- Joins a robot's camera bar to the actuator that tilts it, 45 degrees each way.
- Datum: tilt axis (along x), y rearward, z up, head level.
- Actuator: output face at x 22.5, 24 mm across, four M3 on a 13 mm circle. It is the only support.
- Camera bar: flat back at y 9, underside at z 38.5, four M4 threads at x ±14, z 57 and 73, in a 4 mm wall.
- The stem swings in a slot 46 mm wide, open at the back. Its floor lies 27 mm below the axis. Its front wall is 25 mm ahead and rises to z 22; the corners beside it have a radius of 6.5 mm. The actuator's cable, 3 mm thick, crosses the slot under the hub and leaves through the wall on the actuator's side at y 0, z -23.5.
- Load: the bar weighs about 1 kg, centred 30 mm ahead of the axis and 65 above it.
- Indoors, in plain view. 40 a year.

The load is small: 1 kg at 72 mm is 0.7 N m. Clearance and access to the screws shape the piece, which I mill from one block of 6061.

It is 45 mm wide, which leaves 0.5 mm on each side of the slot. A 20 mm bore from the free side stops 3 mm short of the actuator, and the four M3 screws go in through it and clamp that floor.

The hub's lower front corner is rounded to 17 mm; the lower back one has a 17 mm chamfer at 45 degrees. Rounded like the front, it would come 25 mm below the axis with the head tilted fully back, 2 mm off the slot's floor, and crush the actuator's 3 mm cable. With the chamfer the stem comes 20.3 mm below the axis at most, and the cable's top lies at 22. The stem's front face lies 3 mm behind the axis, so that tilted fully forward it passes the front wall's top with 5 mm to spare in the middle and over 2 at the slot's rounded corners. At 1 mm behind the axis it would have less than 0.5 at those corners.

Under the bar the stem is 25 mm thick; behind it, 19, with a step that the bar sits on. The M4 screws enter from the back in 8 mm counterbores and clamp 11 mm of metal.

CAD program (FreeCAD, mm):

```python
"""Head stem."""

import math
import FreeCAD as App
import Part
from FreeCAD import Vector

CUTTER_R = 6.5  # inside corners that a 12 mm end mill leaves
SMALL_OUTPUT_H = 3
SMALL_OUTPUT_PCD = 13
TILT = (-11, 74)
TILT_WALL = (23, 25.5)
STEM_Y = (3, 23)  # tilted forward, the front clears the slot's rounded corners
BAR = (250, 53)
BAR_Z = 65
BAR_Y = (-77, -2)
X, Y = Vector(1, 0, 0), Vector(0, 1, 0)
SIDES = (1, -1)


def outline(x, *corners):
    """A closed outline at x through corners (y, z) or (y, z, radius)."""
    ends = []
    for before, here, after in zip(corners[-1:] + corners[:-1], corners, corners[1:] + corners[:1]):
        p = Vector(x, here[0], here[1])
        if len(here) == 2:
            ends.append([p])
            continue
        a = (Vector(x, before[0], before[1]) - p).normalize()
        b = (Vector(x, after[0], after[1]) - p).normalize()
        half = a.getAngle(b) / 2
        leg = here[2] / math.tan(half)
        middle = (a + b).normalize() * (here[2] * (1 / math.sin(half) - 1))
        ends.append([p + a * leg, p + middle, p + b * leg])
    edges = []
    for here, after in zip(ends, ends[1:] + ends[:1]):
        if len(here) == 3:
            edges.append(Part.Arc(*here).toShape())
        if (here[-1] - after[0]).Length > 1e-6:
            edges.append(Part.LineSegment(here[-1], after[0]).toShape())
    return Part.Face(Part.Wire(edges))


CLEARANCE = {3: 3.4, 4: 4.5}
STEM_HEAD_D = 8
STEM_GRIP = 11
STEM_WELL = 12

(front, back), hub, seat = STEM_Y, 17, TILT_WALL[1] - SMALL_OUTPUT_H
rear = BAR_Y[1] - TILT[0]

# The chamfer at the lower back clears the actuator's cable when the head is tilted back.
profile = outline(
    -seat,
    (back + 5 - hub, -hub),
    (back + 5, 0),
    (back + 5, BAR_Z + 16, 6),
    (rear, BAR_Z + 16),
    (rear, BAR_Z - BAR[1] / 2),
    (front, BAR_Z - BAR[1] / 2),
    (front, hub, CUTTER_R),
    (-hub, hub, 11),
    (-hub, -hub, hub),
)
stem = profile.extrude(X * (2 * seat))

cuts = [Part.makeCylinder(10, 2 * seat - 3, Vector(-seat, 0, 0), X)]

# Small output screws, through the wall at the end of the bore
for k in range(4):
    angle = math.radians(k * 90)
    y = SMALL_OUTPUT_PCD / 2 * math.cos(angle)
    z = SMALL_OUTPUT_PCD / 2 * math.sin(angle)
    cuts.append(Part.makeCylinder(CLEARANCE[3] / 2, SMALL_OUTPUT_H + 2, Vector(seat - SMALL_OUTPUT_H - 1, y, z), X))

# Stem screws, with their heads sunk in the back
for s in SIDES:
    for t in SIDES:
        x, z = s * 14, BAR_Z + t * 8
        shank = Part.makeCylinder(CLEARANCE[4] / 2, STEM_GRIP + 2, Vector(x, rear - 1, z), Y)
        well = Part.makeCylinder(STEM_HEAD_D / 2, STEM_WELL, Vector(x, rear + STEM_GRIP, z), Y)
        cuts += [shank.fuse(well)]

for tool in cuts:
    stem = stem.cut(tool)

result = stem.removeSplitter()
Part.show(result)
```
